Forty-six of these plates, with two end plates, form the two 12 mm cores of a stepper motor's rotor, which makes 4.6 million a year. The rotor turns 200 steps a turn in a 25 mm stator bore whose teeth are 7.2 degrees apart, and fits and run-out may shift it by 0.03 mm. Each core is pressed onto a knurled shaft seat, 11.06 mm over its crests, but up to four outer plates lie beyond the seat and must still pass on their share of 0.45 N m.

Fifty teeth match the stator's 7.2 degree pitch. The rotor's outside is 24.86 mm, which leaves an air gap of 0.07 mm, and 0.04 mm on the near side when the fits all shift one way. The rotor is ground to this size after its cores are pressed on, so the plate is punched 0.1 mm larger all round, at 25.06 mm. Punched at 24.86 mm it would have no stock, and every 0.01 mm ground off the radius to true the cores would widen the air gap by a seventh. The end plates are ground along with it, and their designer is asked for the same 25.06 mm.

The plate is punched in a progressive die from 0.5 mm electrical steel M400-50A. Gaps 0.95 mm wide and 0.8 mm deep, or 0.7 mm once ground, leave teeth about 0.6 mm wide, more than the sheet's thickness, so the punches can strike them cleanly. The 11 mm bore gives 0.06 mm of interference on the knurl.

Four half-sheared pegs on a 17 mm circle lock each plate into the next, 0.25 mm deep. They hold the core together for pressing, and they drive the plates that miss the seat. Four plates of 48 carry 0.04 N m, which is about 1 N a peg. The circle leaves more than 2 mm of steel to both bore and tooth roots.

The part in CadQuery (millimetres):

```python
"""Rotor plate."""

import math

import cadquery as cq

CORE_SEAT_D = 11
SHEET = 0.5
BORE_D = 25
GAP_W, GAP_DEPTH = 0.95, 0.7  # between two teeth
LOCK_D = 1.5
LOCK_H = 0.25
LOCK_TIGHT = 0.02
TEETH = 50
CORE_LOCKS, CORE_LOCK_AT = 4, 8.5  # number of pegs, and the radius of their circle
AIR_GAP = 0.07  # between the honed bore and the ground rotor; the play of spigots, seats and bearings takes 0.03 of it
GRIND_STOCK = 0.1  # on the radius, beyond GAP_DEPTH; ground off once the cores are on the shaft
ROTOR_LOCKS = [
    (
        CORE_LOCK_AT * math.cos(2 * math.pi * i / CORE_LOCKS),
        CORE_LOCK_AT * math.sin(2 * math.pi * i / CORE_LOCKS),
    )
    for i in range(CORE_LOCKS)
]


def make_rotor_end_plate():
    """The last plate of a core: it has holes for the pegs of the one below."""
    radius = BORE_D / 2 - AIR_GAP  # of the ground rotor
    gaps = (
        cq.Workplane("XY")
        .polarArray(radius, 0, 360, TEETH)
        .slot2D(2 * GAP_DEPTH, GAP_W)
        .extrude(SHEET)
    )
    return (
        cq.Workplane("XY")
        .circle(radius + GRIND_STOCK)
        .circle(CORE_SEAT_D / 2)
        .pushPoints(ROTOR_LOCKS)
        .circle(LOCK_D / 2)
        .extrude(SHEET)
        .cut(gaps)
    )


end_plate = make_rotor_end_plate()

pegs = (
    cq.Workplane("XY", origin=(0, 0, LOCK_H))
    .pushPoints(ROTOR_LOCKS)
    .circle((LOCK_D + LOCK_TIGHT) / 2)
    .extrude(SHEET)
)

result = end_plate.union(pegs)
```
